A lantern's glass panes stand on its floor, just inside an upturned edge. This part keeps the foot of a pane from sliding inwards. Distances are from the lantern's axis.

- The floor is flat 0.5 mm nickel silver. Its upturned edge has its inner face 48.95 mm out.
- The pane is 2 mm thick and about 95 mm wide, weighs 75 g, and its inner face is 46.75 mm out when upright.
- The pane is put in after this part is fixed. It comes from inside, leaning, and its foot must drop into place before the top swings up.
- The glass warms and must never be gripped tight.
- Keep clear of the candle: nothing within 30 mm of the axis.
- Each lantern has three, so 1,500 a year, made without dies.

A small angle does this: one leg flat on the floor, the other standing behind the glass. It is laser cut from 0.5 mm nickel silver, which solders readily to the floor, and folded once on the brake.

The standing leg's face is 46.35 mm out. That leaves 0.4 mm to the glass and a slot of 2.6 mm between tab and floor edge. With 0.6 mm of total play over a 6 mm high leg, the foot can enter while the pane still leans about 5°, and the warm glass stays loose.

The foot points inwards and ends 40.1 mm from the axis, well clear of the candle. Its flat, about 5 mm by the tab's 27 mm width, is the solder area.

CAD program (CadQuery, mm):

```python
"""Floor tab."""

import cadquery as cq

T = 0.5  # all sheet
BEND_R = 0.5  # inside every fold
GAP = 0.05  # solder in a lap
GLASS, GLASS_PLAY = 2, 0.2  # thickness, and play on each face
WIDTH = 100
TAB_W, TAB_LEG = 27, 6
TAB_PLAY = 0.4  # off the glass, so that a leaning pane's foot drops in
FLOOR_W = WIDTH - 2 * (T + GAP)
WALL_X = FLOOR_W / 2 - T / 2  # middle of the floor's upturned edge
PANE_X = WALL_X - T / 2 - GLASS_PLAY - GLASS / 2
TAB_X = PANE_X - GLASS / 2 - TAB_PLAY - T / 2

bend_x = TAB_X - T / 2 - BEND_R  # centre of the fold
bend_z = T + BEND_R

cleat = (
    cq.Workplane("XZ")
    .moveTo(TAB_X - TAB_LEG, 0)
    .lineTo(bend_x, 0)
    .tangentArcPoint((TAB_X + T / 2, bend_z), relative=False)
    .lineTo(TAB_X + T / 2, TAB_LEG)
    .lineTo(TAB_X - T / 2, TAB_LEG)
    .lineTo(TAB_X - T / 2, bend_z)
    .tangentArcPoint((bend_x, T), relative=False)
    .lineTo(TAB_X - TAB_LEG, T)
    .close()
    .extrude(TAB_W / 2, both=True)
)

result = cleat
```
